We need 30 a year of the underside skin for a drone's left outer wing panel, from 1,400 to 2,925 mm out from the aircraft's middle, carried by ribs, with stringers that keep it from buckling. Measured aft from the main spar, the leading edge runs from -224 to -80 mm and the chord from 612 to 410 mm, with a 15% thick, 4% cambered section; the aileron hinges at 245 mm and needs 7 mm of room ahead of that line. The skin must let out a servo through a bay at 1,962 to 2,047 mm out and 50 to 136 mm aft, clear a moving horn at 1,966 mm out, and pass two 14 mm store pins at 2,058 mm out, -48 and 190 mm aft, and a 12 mm socket at 2,110 mm out, 125 mm aft; at 3.8 g the panel lifts 1,060 N, outdoors in sun and rain.

This is a large, shallow shell with no undercut, needed 30 times a year, so I thermoform it over a simple tool and trim it. ASA stands sunlight, and paint protects it further.

Stringers already give the skin its stiffness against buckling, so the wall can be 0.8 mm. Mass is the reason to stay thin: over about 0.6 m², each further 0.1 mm would add some 64 g.

The front rim stops 0.09 mm short of the parting plane, where the upper skin meets it. The rear edge ends at 238 mm, which keeps the 7 mm clear for the aileron.

The servo bay is an 84.5 x 86 mm opening with 3.5 mm corners, so that cracks don't start there. The horn's slot is 11 mm wide and opens into the rear edge. Store pins get 15 mm holes and the socket 12.2 mm, enough to take up small errors in bonding.

CAD program (CadQuery, mm):

```python
"""Left outer lower skin."""

import math
import cadquery as cq

SEAM = 0.09  # from a shell's rim to its parting
ROOT_X, TIP_X = 285, 2925
JOINT_X, PANEL_GAP = 1400, 0.3  # transport joint
ROOT_LEAD, TIP_LEAD, ROOT_CHORD, TIP_CHORD = -330, -80, 760, 410
WING_SECTION, WING_WALL = (0.15, 0.04), 0.8  # thickness and camber
BLUNT, ROLL_OFF = 3, 12  # the trailing edge is rounded
PAYLOAD_SOCKETS = ((715, 70), (2110, 125))
PAYLOAD_SOCKET_D = 12
STORE_X = 2058
STORE_PINS = ((-48, -20), (190, -9))  # station and seat of the spikes that an outer store hangs on
SPIKE_D = 14
HINGE_Y = 245
SHROUD = 7
AILERON_HINGES = (2, 560, 1063, 1522.7)
AILERON_LINK = 140
LARGE_SERVO_BAY = ((2.5, 87), (-55, 31))  # ailerons

FOIL_STEPS = (0, 0.0012, 0.005, 0.0125, 0.026, 0.047, 0.08, 0.125, 0.19, 0.27, 0.37, 0.48, 0.59, 0.7, 0.8, 0.88, 0.95, 1)
FOIL_STRIPS = (0, 0.05, 0.12, 0.22, 0.34, 0.48, 0.64, 0.8, 0.95, 1)


def naca(s, thickness, camber):
    """Half thickness and camber line of a four-digit section of unit chord."""
    half = 5 * thickness * (0.2969 * math.sqrt(s) - 0.126 * s - 0.3516 * s ** 2 + 0.2843 * s ** 3 - 0.1036 * s ** 4)
    return half, camber * ((0.8 * s - s * s) / 0.16 if s < 0.4 else (0.2 + 0.8 * s - s * s) / 0.36)


def foil_height(u, chord):
    """How far the lower surface stands from the chord plane, u behind the leading edge."""
    half, camber = naca(u / chord, *WING_SECTION)
    return chord * (half - camber) + BLUNT * (u / chord - (max(u - chord + ROLL_OFF, 0) / ROLL_OFF) ** 3)


def foil_points(lead, chord, inset=0.0):
    """The lower surface as (y, z), from the leading edge to past the trailing edge."""
    points = []
    for u in [s * (chord - 30) for s in FOIL_STEPS] + [chord + d for d in (-19, -12, -8, -4, 0, 4)]:
        h = foil_height(u, chord)
        slope = math.atan2(foil_height(u + 1e-4, chord) - h, 1e-4) if u else math.pi / 2
        points.append((lead + u + inset * math.sin(slope), -(h - inset * math.cos(slope))))
    return points


def foil_edges(points):
    """The surface curve through the points, divided into strips."""
    model = foil_points(0, 500)
    parameters = [0.0]
    for a, b in zip(model, model[1:]):
        parameters.append(parameters[-1] + math.dist(a, b))
    curve = cq.Edge.makeSpline(points, parameters=parameters)
    cuts = [0.0, *(curve.paramAt(s) for s in FOIL_STRIPS[1:-1]), parameters[-1]]
    return [curve.trim(a, b) for a, b in zip(cuts, cuts[1:])]


def wing_at(x):
    """Leading edge and chord at a distance from the middle."""
    f = (x - ROOT_X) / (TIP_X - ROOT_X)
    return ROOT_LEAD + (TIP_LEAD - ROOT_LEAD) * f, ROOT_CHORD + (TIP_CHORD - ROOT_CHORD) * f


def surface_z(x, y):
    lead, chord = wing_at(x)
    return -foil_height(y - lead, chord)


def on_wing(x, y):
    """The place on the lower skin; its Z points outward and its X aft."""
    point, aft, out = (cq.Vector(a, b, surface_z(a, b)) for a, b in ((x, y), (x, y + 0.1), (x + 1, y)))
    return cq.Plane(point, aft - point, (aft - point).cross(out - point))


def over_wing(x, y):
    return cq.Plane((x, y, surface_z(x, y)), (1, 0, 0), (0, 0, -1))


def foil_half(x0, x1, inset=0.0, skirt=10):
    """What lies within the lower surface between two stations, up to a skirt beyond the chord plane."""
    def section(x):
        points = [cq.Vector(x, y, z) for y, z in foil_points(*wing_at(x), inset)]
        base = [points[-1], cq.Vector(x, points[-1].y + 3, skirt), cq.Vector(x, points[0].y - 0.4, skirt), points[0]]
        lines = [cq.Edge.makeLine(a, b) for a, b in zip(base, base[1:])]
        return cq.Wire.assembleEdges(foil_edges(points) + lines)

    bays = max(round((x1 - x0) / 130), 1)
    return cq.Workplane(obj=cq.Solid.makeLoft([section(x0 + (x1 - x0) * k / bays) for k in range(bays + 1)], True))


def skin(x0, x1, start=-1000, end=1000, slots=(), drilled=()):
    """A formed half shell. slots: (x, y, width, length) routed through it; drilled: (diameter, place)."""
    bounds = cq.Workplane(origin=(x0, start, -200)).box(x1 - x0, end - start, 200 - SEAM, centered=False)
    part = foil_half(x0 - 10, x1 + 10).intersect(bounds).cut(foil_half(x0 - 20, x1 + 20, WING_WALL))
    for x, y, width, length in slots:
        part = part.cut(cq.Workplane(origin=(x, y, 0)).rect(width, length).extrude(-200).edges("|Z").fillet(3.5))
    for d, place in drilled:
        part = part.cut(cq.Workplane(place).circle(d / 2).extrude(8, both=True))
    return part


OUTER_PANEL = (JOINT_X + PANEL_GAP, TIP_X - PANEL_GAP)


def link_slots(x, servo_y, hinge_y, bay):
    """Ways through the skin: a bay by which the servo comes out, and a slot for the horn."""
    (x0, x1), (y0, y1) = bay
    return [(x + (x0 + x1) / 2, servo_y + (y0 + y1) / 2, x1 - x0, y1 - y0), (x + 6, hinge_y - 6, 11, 32)]


def payload_holes(x0, x1):
    return [(PAYLOAD_SOCKET_D + 0.2, on_wing(x, y)) for x, y in PAYLOAD_SOCKETS if x0 < x < x1]


AILERON_SERVO = (JOINT_X + AILERON_HINGES[1], HINGE_Y - AILERON_LINK)

result = skin(
    *OUTER_PANEL,
    end=HINGE_Y - SHROUD,
    slots=link_slots(*AILERON_SERVO, HINGE_Y, LARGE_SERVO_BAY),
    drilled=[*payload_holes(*OUTER_PANEL), *((SPIKE_D + 1, over_wing(STORE_X, y)) for y, _ in STORE_PINS)],
)
```
